- Softens the end of travel in a powered leg joint, where a steel dog on the turning shaft meets a fixed aluminium lug.
- The dog's flat face reaches from 16.5 to 29 mm from the joint's axis. It arrives at up to 400 deg/s.
- Cushioning should begin 3 to 4 degrees before the metal stop.
- The pad sits in a pocket in the lug's face, from 14.7 to 26 mm from the axis, 3 mm deep and 7.9 mm high along the axis. The pocket's inner corners are R1.6. Along the axis the pocket is open at one end, 2.2 mm from the shaft's flange; the dog's top stays 1.5 mm short of the closed end.
- At the stop the dog must lie flat on the lug outside the pocket. The metal there takes the full 110 N m.
- Chain oil is present.
- 40 a year.

The pad only has to slow the dog; the lug carries the stop torque. So the pad must yield until its face is level with the lug, and it must stand oil. Urethane (TPU) of about 85 Shore A does both; a hard grade could hold the dog off the lug.

I make it 4 mm thick. In the 3 mm pocket it stands 1 mm proud. The dog first touches near a radius of 16.4 mm, and 1 / 16.4 rad is 3.5 degrees before the stop. At the stop the pad is squeezed by a quarter of its thickness, and metal then meets metal. Urethane keeps its volume, so what the dog displaces, about 60 mm³, bulges out at the pocket's open end and over the dog's top. The pocket's walls make the pad about 2.2 times as stiff as the bare material's 25 MPa: 2.2 x 25 x 0.25 is 14 MPa, on 60 mm² 0.84 kN, and at 21 mm from the axis about 18 N m. The lug takes the rest of the 110 N m.

The length is 11.2 mm, which leaves 0.05 mm at each end of the pocket. The height is the pocket's full 7.9 mm. All four corners are R1.6, so the pad fits either way round.

Strip of this section is not a stock size, and 40 a year don't pay for a die or a mould. So I print the pads solid in TPU, standing on end. Glue holds them in the pocket.

The part in build123d (millimetres):

```python
"""Stop pad: x outward from the joint's axis, y through the thickness, z along the axis.

The origin is the middle of the pad's end face, not the joint's axis.
"""

import math
from build123d import *

def polar(r, angle, about=(0, 0)):
    return about[0] + r * math.cos(math.radians(angle)), about[1] + r * math.sin(math.radians(angle))


def wrapped(circles):
    """Lines and arcs round a row of circles, as (start, end, centre, signed radius); a line has no centre."""
    runs = []
    for (x0, y0, r0), (x1, y1, r1) in zip(circles, circles[1:] + circles[:1]):
        way = math.degrees(math.atan2(y1 - y0, x1 - x0) - math.asin((r1 - r0) / math.hypot(x1 - x0, y1 - y0)))
        runs.append((polar(r0, way - 90, (x0, y0)), polar(r1, way - 90, (x1, y1))))
    steps = []
    for (x, y, r), before, after in zip(circles, runs[-1:] + runs, runs):
        if r:
            steps.append((before[1], after[0], (x, y), r))
        steps.append((*after, None, 0))
    return steps


CASE_T = 34
FLOOR = 2.5
CAP_BOSS_Z = 23.6
PAD_R = (14.7, 26)
PAD_T = 4
NOTCH_R = 1.6


def cornered(points):
    """Lines and arcs of a polygon whose corners have a radius, a chamfer (negative) or neither."""
    circles = []
    for before, point, after in zip(points[-1:] + points, points, points[1:] + points[:1]):
        here, r = Vector(*point[:2]), point[2] if len(point) > 2 else 0
        back, on = (Vector(*before[:2]) - here).normalized(), (Vector(*after[:2]) - here).normalized()
        if r < 0:
            circles += [(*tuple(here - way * r)[:2], 0) for way in (back, on)]
        elif r > 0:
            centre = here + (back + on).normalized() * (r / math.sin(math.radians(back.get_angle(on)) / 2))
            circles.append((centre.X, centre.Y, math.copysign(r, on.cross(back).Z)))
        else:
            circles.append((here.X, here.Y, 0))
    return wrapped(circles)


def flat(steps):
    """The face inside such lines and arcs."""
    edges = []
    for start, end, centre, r in steps:
        if centre:
            way = Vector(centre[1] - start[1], start[0] - centre[0]) * r
            edges.append(Edge.make_tangent_arc(start, way.normalized(), end))
        else:
            edges.append(Edge.make_line(start, end))
    face = Face(Wire(edges))
    return face if face.normal_at().Z > 0 else -face


def oblong(x, y, r):
    return flat(cornered([(-x, -y, r), (x, -y, r), (x, y, r), (-x, y, r)]))


with BuildPart() as pad:
    extrude(oblong((PAD_R[1] - PAD_R[0]) / 2 - 0.05, PAD_T / 2, NOTCH_R), CASE_T - FLOOR - CAP_BOSS_Z)

result = pad.part
```
